This lid closes a gimbal's controller box, 31.2 x 19.8 mm with 1.7 mm corner chamfers, and holds its circuit board in place against a soft thermal pad. From the joint plane and the box's centre (x across, z up), the board's rear face lies 0.85 mm inside the box, is 17.2 mm tall and, but for the sockets, bare over its outer 0.9 mm; upright sockets reach 3.4 mm past the joint at x = −12.65, z = 0 (2.9 x 10 mm) and x = 2.85, z = 6.6 (4 x 2.9 mm), and a third, 5 mm tall, faces out through the side at x = +15.6, up to 2.05 mm past the joint. M1.6 threads stand at ±12.95, ±7.05; at the bottom centre the box has a hollow chin, 14.6 mm wide and narrowing to 12.6 mm at its foot (z = −12.1), which the lid closes too, and from it two 1.05 mm leads leave side by side over a 6 mm wide tongue of the box (z = −12.05 to −11.05), and 6,000 lids are needed a year for outdoor use.

With three sockets, a cable exit and board clamps in one small cover, moulding is the natural way, and PC-ABS stands knocks. The lid is 3.4 mm deep, so the upright sockets end flush with its face. Walls are 1.1 mm, and the rear rim is bevelled.

Four fingers, 0.6 mm thick and 2 mm wide, reach 0.85 mm into the box. They locate the lid and press on the outer 0.5 mm of the board, which leaves 0.4 mm to the nearest part. The pad pushes the board back against them.

Socket windows have 0.2 mm of play all round. Posts in the corners carry the countersunk M1.6 screws straight through to the box, so tightening them does not bend the face.

A 3 mm wide slot at the bottom lets the two leads out side by side, and a notch below it clears the box's tongue.

The part in FreeCAD (millimetres):

```python
"""Lid. The joint plane lies at y = 33.2, with the lid's face toward +y; the box's centre is at x = 0, z = 0.3."""

import FreeCAD as App
import Part
from FreeCAD import Vector
from math import cos, radians, tan

DRAFT = 2  # degrees, on cast and moulded walls
WALL = 1.1
SEAM = 0.1  # play of the fingers in the box, and on each side of its tongue
M16 = 1.6
HEAD_D = {M16: 2.7}  # to the cone's sharp edge
CLEAR_D = {M16: 1.7}
BOX_W, BOX_H, BOX_Z, BOX_CORNER = 31.2, 19.8, 0.3, 1.7
BOX_SEAM = 33.2
BOX_REAR = 36.6
LID_BEVEL, LID_BEVEL_DEPTH = 1.1, 0.85
CHIN_TOP_W, CHIN_W, CHIN_Z, CHIN_REAR = 14.6, 12.6, -11.8, 35
TONGUE_W, TONGUE_T = 6, 1
VIDEO_SLOT_W, VIDEO_SLOT_Z = 3, -9.6
LID_SCREW_X = 12.95
LID_SCREW_Z = 7.05
LID_SCREWS = [(sx * LID_SCREW_X, BOX_Z + sz * LID_SCREW_Z) for sx in (1, -1) for sz in (1, -1)]
LID_POST_R = 2
MAIN_Y = 32.35
LEDGE_X = 10
LEDGE_W = 2
FINGER_T = 0.6  # the lid's fingers bear on the board's bare rim, clear of its parts
SH_PITCH, SH_ENDS, SH_T, SH_DEPTH = 1, 2, 2.9, 4.25
CONTROL_WAYS = 8
VIDEO_WAYS = 2
UPGRADE_WAYS = 3
CONTROL_AT = (-12.65, BOX_Z)
VIDEO_AT = (2.85, 6.9)
WINDOW_PLAY = 0.2


def lean(height, angle=DRAFT):
    return height * tan(radians(angle))


def both_sides(points):
    """An outline from its right half."""
    return [*points, *[(-x, *rest) for x, *rest in reversed(points)]]


def outline(corners, y, inset=0.0):
    """The wire at y round convex (x, z) or (x, z, fillet) corners, or one inset from it."""
    points = [Vector(corner[0], y, corner[1]) for corner in corners]
    bends = []
    for i, corner in enumerate(corners):
        before = (points[i] - points[i - 1]).normalize()
        after = (points[(i + 1) % len(points)] - points[i]).normalize()
        inward = (after - before).normalize()
        half = before.getAngle(after) / 2
        point = points[i] + inward * (inset / cos(half))
        if len(corner) > 2:
            r = corner[2] - inset
            reach = r * tan(half)
            bends.append((point - before * reach, point + inward * (r / cos(half) - r), point + after * reach))
        else:
            bends.append((point, None, point))
    edges = []
    for i, (start, middle, end) in enumerate(bends):
        edges.append(Part.LineSegment(bends[i - 1][2], start).toShape())
        if middle is not None:
            edges.append(Part.Arc(start, middle, end).toShape())
    return Part.Wire(edges)


def drafted(corners, y0, y1, angle=DRAFT):
    """A body from y0 to y1 whose walls lean inward by the angle."""
    return Part.makeLoft([outline(corners, y0), outline(corners, y1, lean(y1 - y0, angle))], True, True)


def block(width, height, at, y0, y1):
    """A block from y0 to y1, centred on at = (x, z)."""
    return Part.makeBox(width, y1 - y0, height, Vector(at[0] - width / 2, y0, at[1] - height / 2))


def countersink(d, x, z, depth):
    """The seat and clearance hole of a screw whose head lies flush in the lid's rear face."""
    head, hole = HEAD_D[d] / 2, CLEAR_D[d] / 2
    sink = head - hole
    down = Vector(0, -1, 0)
    seat = Part.makeCone(head, hole, sink, Vector(x, BOX_REAR, z), down)
    return seat.fuse(Part.makeCylinder(hole, depth - sink, Vector(x, BOX_REAR - sink, z), down))


def box_section(inset=0.0):
    """The outline at the seam, or one inset from it."""
    w, h = BOX_W / 2 - inset, BOX_H / 2 - inset
    c = BOX_CORNER - 0.6 * inset
    return both_sides([
        (w - c, BOX_Z - h, 0.6),
        (w, BOX_Z - h + c, 0.6),
        (w, BOX_Z + h - c, 0.6),
        (w - c, BOX_Z + h, 0.6),
    ])


def chin_section(inset=0.0):
    top = BOX_Z - BOX_H / 2 + 0.4
    return both_sides([
        (CHIN_W / 2 - inset, CHIN_Z + inset, 0.4),
        (CHIN_TOP_W / 2 - inset, top),
        (CHIN_TOP_W / 2 - inset, top + 0.3 + inset),
    ])


def corner_posts(radius):
    """The posts round the lid's screws, each run out into its corner"""
    half = radius + 1
    posts = []
    for sx in (1, -1):
        for sz in (1, -1):
            x, z = sx * (LID_SCREW_X + 1), BOX_Z + sz * (LID_SCREW_Z + 1)
            posts.append([
                (x - half, z - half, radius),
                (x + half, z - half, radius),
                (x + half, z + half, radius),
                (x - half, z + half, radius),
            ])
    return posts


def upgrade_window():
    y = MAIN_Y - WINDOW_PLAY
    return block(4, UPGRADE_WAYS * SH_PITCH + SH_ENDS + 2 * WINDOW_PLAY, (BOX_W / 2, BOX_Z), y, y + SH_T + 2 * WINDOW_PLAY)


def lid_body(inset=0.0):
    """The lid from the seam to its rear face, or the room inside it."""
    rear, bevel = BOX_REAR - inset, 1 - 0.6 * inset
    edge = rear - bevel * LID_BEVEL_DEPTH
    section = box_section(inset)
    body = Part.makeLoft([
        outline(section, BOX_SEAM),
        outline(section, edge, lean(edge - BOX_SEAM)),
        outline(box_section(inset + lean(rear - BOX_SEAM) + bevel * LID_BEVEL), rear),
    ], True, True)
    chin = drafted(chin_section(inset), BOX_SEAM, CHIN_REAR - inset)
    return body.fuse(chin).removeSplitter()


def lid_openings():
    """Windows of the two upright sockets and the screws' seats."""
    end = MAIN_Y + SH_DEPTH + 1
    thick = SH_T + 2 * WINDOW_PLAY
    openings = [
        block(thick, CONTROL_WAYS * SH_PITCH + SH_ENDS + 2 * WINDOW_PLAY, CONTROL_AT, MAIN_Y, end),
        block(VIDEO_WAYS * SH_PITCH + SH_ENDS + 2 * WINDOW_PLAY, thick, VIDEO_AT, MAIN_Y, end),
    ]
    for x, z in LID_SCREWS:
        openings.append(countersink(M16, x, z, BOX_REAR - BOX_SEAM))
    return openings


def make_lid():
    lid = lid_body().cut(lid_body(WALL))
    room = lid_body(WALL / 2)
    for post in corner_posts(LID_POST_R):
        lid = lid.fuse(drafted(post, BOX_SEAM, BOX_REAR, -1).common(room))
    lid = lid.removeSplitter()
    # fingers that pilot the lid in the box and keep the board on its ledges
    inner, rib = BOX_H / 2 - WALL - SEAM - FINGER_T, FINGER_T + SEAM + WALL / 3
    fingers = []
    for x in (LEDGE_X, -LEDGE_X):
        for sz in (1, -1):
            fingers.append(block(LEDGE_W, FINGER_T, (x, BOX_Z + sz * (inner + FINGER_T / 2)), MAIN_Y, BOX_SEAM))
            fingers.append(block(LEDGE_W, rib, (x, BOX_Z + sz * (inner + rib / 2)), BOX_SEAM, BOX_REAR - WALL + 0.2))
    lid = lid.fuse(fingers).removeSplitter()
    for opening in lid_openings():
        lid = lid.cut(opening)
    lid = lid.cut(upgrade_window())
    tongue_top = CHIN_Z + TONGUE_T + 2 * SEAM
    lid = lid.cut(block(TONGUE_W + 2 * SEAM, 2, (0, tongue_top - 1), BOX_SEAM, BOX_REAR))
    lid = lid.cut(block(VIDEO_SLOT_W, 2, (0, VIDEO_SLOT_Z - 1), BOX_SEAM, BOX_REAR))
    return lid.removeSplitter()


result = make_lid()
Part.show(result)
```
